- Keeps solder points under a router's main board from touching the steel floor if the board sags or something loose gets in.
- Positions (x,y) in mm from the case's centre line and rear face.
- Board: x -212 to 95, y 34 to 238, underside 4 above the floor.
- Obstacles on the floor: a welded foot at x over 85.8, y under 44.6; a bay wall at x 97.8; the front panel's flange from y 231.
- Posts 4.2 across: (-205,40) (-62,40) (80,40) (-74,175) (-14,175) (-192,220) (76,208) (-203,76) (-35,76) (88,76); and round both (-100,125) and (30,125) at (0,±24) (±49,±32).
- Nuts 5.5 across, coming down with the board: x -133.5, -73.75, -14.25, 46, y 224.
- Must not feed a fire. -40 to +80 °C.
- A foam strip is stuck on top of it.
- 12,000 a year.

Flame-retardant polycarbonate film, 0.5 mm thick, insulates and leaves 3.5 mm of air under the board. It is cut flat on a steel-rule die and stuck to the floor.

The outline follows the board but gives way to what is welded or screwed to the floor. It stops 1 mm short of the front flange and of the foot's side. Behind y 47 it is narrower, to pass the foot. So the board's front 8 mm and a small corner over the foot have only air beneath them, 3 mm of it, or 1 mm over the tips of the panel's five screws.

The posts already stand when the film is laid, so their 22 holes are 5 mm across, with 0.4 mm to spare all round. The four nuts arrive later with the board and can't be steered by eye, so they get 7.5 mm holes, 1 mm clear. The film is still 2.2 mm wide between those holes and the front edge.

The part in CadQuery (millimetres):

```python
"""Floor insulator."""

import cadquery as cq

WIDTH = 440
DEPTH = 243  # rear wall to front face
T = 1
PLAY = 0.2
SIDE_X = WIDTH / 2 - T - PLAY  # outside of the base
INNER_X = SIDE_X - T
FLANGE = 12
PSU_L = 200
BAY_PITCH = 60
BAY_X = INNER_X - 2 * BAY_PITCH  # outside of the first bay
BOARD_BOX = (-212, 95, 34, 238)
CHIPS = [(-100, 125), (30, 125)]  # packet chip, processor
BOARD_SCREWS = [(-205, 40), (-62, 40), (80, 40), (-74, 175), (-14, 175), (-192, 220), (76, 208)]
BOARD_SCREWS += [(x, y + v) for x, y in CHIPS for v in (-24, 24)]  # these carry the board against the sink springs
BOARD_NUTS, NUT_D = [(x, 224) for x in (-133.5, -73.75, -14.25, 46)], 5.5  # soldered under the port edge, screwed from below
BAFFLE_FEET = [(x, 76) for x in (-203, -35, 88)]
SINK_HOLES = [(x, y) for x in (-49, 49) for y in (-32, 32)]
SINK_SCREWS = [(x + u, y + v) for x, y in CHIPS for u, v in SINK_HOLES]
FILM_T = 0.5

outline = [
    (BOARD_BOX[0], BOARD_BOX[2] - 2),
    (BAY_X - FLANGE - 1, BOARD_BOX[2] - 2),
    (BAY_X - FLANGE - 1, DEPTH - PSU_L + 4),
    (BOARD_BOX[1] + 1, DEPTH - PSU_L + 4),
    (BOARD_BOX[1] + 1, DEPTH - FLANGE - 1),
    (BOARD_BOX[0], DEPTH - FLANGE - 1),
]

insulator = (
    cq.Workplane("XY")
    .polyline(outline)
    .close()
    .extrude(FILM_T)
    .faces(">Z")
    .workplane(origin=(0, 0, 0))
    .pushPoints(BOARD_SCREWS + BAFFLE_FEET + SINK_SCREWS)
    .hole(5)
    .faces(">Z")
    .workplane(origin=(0, 0, 0))
    .pushPoints(BOARD_NUTS)
    .hole(NUT_D + 2)
)

result = insulator
```
